Each end of a carriage's travel has a roller-lever microswitch hung under a steel beam. I need the plate between switch and beam, one design for both ends, 80 a year.

Zero is the centre of the switch. Its body is 27.8 x 15.9 mm and 10.3 mm thick, with two M3 screws at (-11.1, -5.15) and (11.1, 5.15). The screws come from behind. The beam's underside is 11.6 mm above zero. Two 2.9 mm tapping screws enter its back face 18 mm above zero, at -2 and -18 mm.

A 3 mm cam moving with the carriage passes from 6.5 to 9.5 mm behind the beam's back face. It must meet the 4.8 mm wide roller, which is centred in the switch's thickness. The switch's trip height varies by 1.2 mm either way, so the height must be adjustable. Forces are a few newtons.

Trip height varies by 1.2 mm either way, so the two beam screws pass through upright slots that give 1.5 mm up and down. The switch itself needs no adjustment, and its two holes are tapped M3 in the plate. That saves nuts, and lets the switch be screwed on at the bench.

The plate's thickness also places the roller. With 2 mm sheet the switch's mid-plane lies 7.15 mm behind the beam, and the 4.8 mm roller covers the cam's whole 3 mm. The plate stands 2 mm proud of the beam, so the cam passes it 4.5 mm clear.

The outline is a flat 39 x 36 mm rectangle with 2 mm corners, laser-cut from S235 with no bend. Turned over, the same plate serves the other end.

The model, in CadQuery:

```python
"""Switch plate."""

import cadquery as cq

CLEAR = {3: 3.4, 4: 4.5, 5: 5.5, 6: 6.6}
SHEET_T = 2
SWITCH_HOLES = ((-11.1, -5.15), (11.1, 5.15))  # V3 microswitch, 22.2 x 10.3
PLATE_SLOTS, PLATE_SLOT = ((-2, 18), (-18, 18)), 3

result = (
    cq.Workplane("XY")
    .moveTo(-3.5, 6)
    .rect(39, 36)
    .extrude(SHEET_T / 2, both=True)
    .edges("|Z")
    .fillet(2)
    # these slots set the switch's height
    .cut(
        cq.Workplane("XY")
        .pushPoints(PLATE_SLOTS)
        .slot2D(PLATE_SLOT + CLEAR[3], CLEAR[3], 90)
        .extrude(SHEET_T, both=True)
    )
    .cut(
        cq.Workplane("XY")
        .pushPoints(SWITCH_HOLES)
        .circle(3 / 2)
        .extrude(SHEET_T, both=True)
    )
)
```
